- Turns a toy robot's head to and fro: it rides on the crank shaft and rocks a fork.
- Shaft: 2.2 mm square here, with two flats level when the left crank pin points straight up.
- The fork pivots 23 mm above the shaft and must swing 7.5° each way. Its slot will be cut 0.2 mm wider than this part.
- Timing: with the left crank pin up, the line from the fork's pivot down to this part's centre must lean 3.8° toward the toy's back. The head then looks 10° aside.
- Along the shaft there is room from the gearbox's face at 11.8 mm to a crank at 15.7 mm. The fork lies between 12.5 and 15.3 mm. The shaft's square starts at 12 mm, at a shoulder.
- About 1 N from the fork, at 60 rpm; 40 N or more when a child holds the head and a clutch slips.
- Yearly need: 60,000.

A swing of 7.5° at 23 mm asks for a throw of 23 x sin 7.5° = 3 mm. The timing fixes its direction: asin(23 x sin 3.8°/3) + 3.8° = 34° from straight down, toward the back.

The shape is a round disc with a square hole and a timing dot, moulded in acetal, since it rubs in the fork's slot at every turn. I make it 11 mm across. The hole's far corner lies 4.57 mm from the disc's centre, so 0.9 mm of wall remains at the thinnest place; a 10 mm disc would leave 0.4 mm.

It is 3.5 mm long, from 12.1 to 15.6, and overlaps the fork on both sides while it clears gearbox and crank. The hole measures 2.24 mm, so the disc slides onto the square by hand and the crank beside it keeps it there. The fork's load lies square to the shaft, so no press fit is needed.

The square alone does not secure the timing: the disc goes onto it in eight ways, four turns with either face outward, and only one is right. Even the nearest wrong one sets the disc's centre some 22° out (90 - 2 x 34). So the face toward the crank has a sunk dot, 1 mm across and 0.3 mm deep, 6 mm from the shaft's centre; the disc is right when the dot shows and lies straight opposite the left crank pin. The crank reaches only 4.6 mm out on that side, so the dot can still be checked with the crank on.

The part in build123d (millimetres):

```python
"""Eccentric."""

import math
from functools import partial
from build123d import *

CRANK_Z, THROW = 135, 3
HEAD_TURN = -10
SHAFT_SQUARE = 2.2
ECCENTRIC_D = 11
ECCENTRIC_X = (12.1, 15.6)
DOT_AT, DOT_D, DOT_DEEP = (0, -6), 1, 0.3  # straight opposite the left crank pin
FORK_Z = 158
NECK_ARM = 14.5
NECK_ARM_Z = 196
X, Y, Z = Vector(1, 0, 0), Vector(0, 1, 0), Vector(0, 0, 1)
add = partial(add, clean=False)


def sin(degrees):
    return math.sin(math.radians(degrees))


def cos(degrees):
    return math.cos(math.radians(degrees))


def tan(degrees):
    return math.tan(math.radians(degrees))


def spot(axis, u, v, level):
    """The point at that level along an axis; u and v are the two other coordinates, in the order x, y, z."""
    return Vector(level, u, v) if axis is X else Vector(u, level, v) if axis is Y else Vector(u, v, level)


def outline(axis, points, level, r=0.0, inset=0.0):
    """A closed outline through corners (u, v) or (u, v, radius), moved in by inset."""
    corners = [Vector(p[0], p[1]) for p in points]
    hand = math.copysign(1, sum(a.cross(b).Z for a, b in zip(corners, corners[1:] + corners[:1])))
    bends = []
    for k, corner in enumerate(corners):
        a, b = (corner - corners[k - 1]).normalized(), (corners[(k + 1) % len(corners)] - corner).normalized()
        turn, radius = math.atan2(a.cross(b).Z, a.dot(b)), points[k][2] if len(points[k]) > 2 else r
        corner += Z.cross(a + b) * (hand * inset / (1 + a.dot(b)))
        radius = radius and max(radius - inset * math.copysign(1, turn * hand), 0.15)
        leg, rise = radius * abs(math.tan(turn / 2)), radius / math.cos(turn / 2) - radius
        bends.append([spot(axis, p.X, p.Y, level)
            for p in ((corner - a * leg, corner + (b - a).normalized() * rise, corner + b * leg) if leg > 1e-6 else (corner,))])
    edges = []
    for before, bend in zip(bends[-1:] + bends, bends):
        edges += [Edge.make_line(before[-1], bend[0])] + ([Edge.make_three_point_arc(*bend)] if len(bend) > 1 else [])
    return edges


def prism(axis, points, start, end, draft=1.0, r=0.0, inset=0.0):
    """An outline drawn at start and extruded along an axis to end; it narrows by the draft."""
    near, far = outline(axis, points, start, r, inset), outline(axis, points, end, r, inset + abs(end - start) * tan(draft))
    if not draft:
        return Solid.extrude(Face(Wire(near)), axis * (end - start))
    sides = []
    for a, b in zip(near, far):
        if a.geom_type == GeomType.LINE:
            sides.append(Face(Wire.make_polygon([a @ 0, a @ 1, b @ 1, b @ 0])))
        elif abs(abs((b.arc_center - a.arc_center).dot(axis)) - (b.arc_center - a.arc_center).length) < 1e-11:
            way = (a @ 0 - a.arc_center).cross(a % 0)
            sides.append(Face.revolve(Edge.make_line(a @ 0, b @ 0), math.degrees(a.length / a.radius), Axis(a.arc_center, way)))
        else:
            sides.append(Face.make_surface_from_curves(a, b))
    return Solid(Shell([Face(Wire(near)), Face(Wire(far)), *sides]))


def rod(axis, at, d, start, end, draft=0.5):
    """A round boss or core pin, d across at start."""
    place, length = Plane(spot(axis, *at, start), z_dir=axis * math.copysign(1, end - start), x_dir=spot(axis, 3, 4, 0)), abs(end - start)
    return Solid.make_cone(d / 2, d / 2 - length * tan(draft), length, place) if draft else Solid.make_cylinder(d / 2, length, place)


def box(u0, u1, v0, v1):
    return [(u0, v0), (u1, v0), (u1, v1), (u0, v1)]


def cut(*tools):
    add(list(tools), mode=Mode.SUBTRACT)


FORK_TILT = math.degrees(math.atan2(-NECK_ARM * sin(HEAD_TURN), NECK_ARM_Z - FORK_Z))
ECCENTRIC_LEAD = FORK_TILT + math.degrees(math.asin((FORK_Z - CRANK_Z) * sin(FORK_TILT) / THROW))
ECCENTRIC_AT = (THROW * sin(ECCENTRIC_LEAD), -THROW * cos(ECCENTRIC_LEAD))


def square(side):
    return box(-side / 2, side / 2, -side / 2, side / 2)


with BuildPart() as eccentric:
    add(rod(X, ECCENTRIC_AT, ECCENTRIC_D, *ECCENTRIC_X[::-1], 0.5))
    cut(prism(X, square(SHAFT_SQUARE + 0.04), *ECCENTRIC_X, 0))
    cut(rod(X, DOT_AT, DOT_D, ECCENTRIC_X[1], ECCENTRIC_X[1] - DOT_DEEP))  # timing dot, on the face toward the crank

result = eccentric.part
```
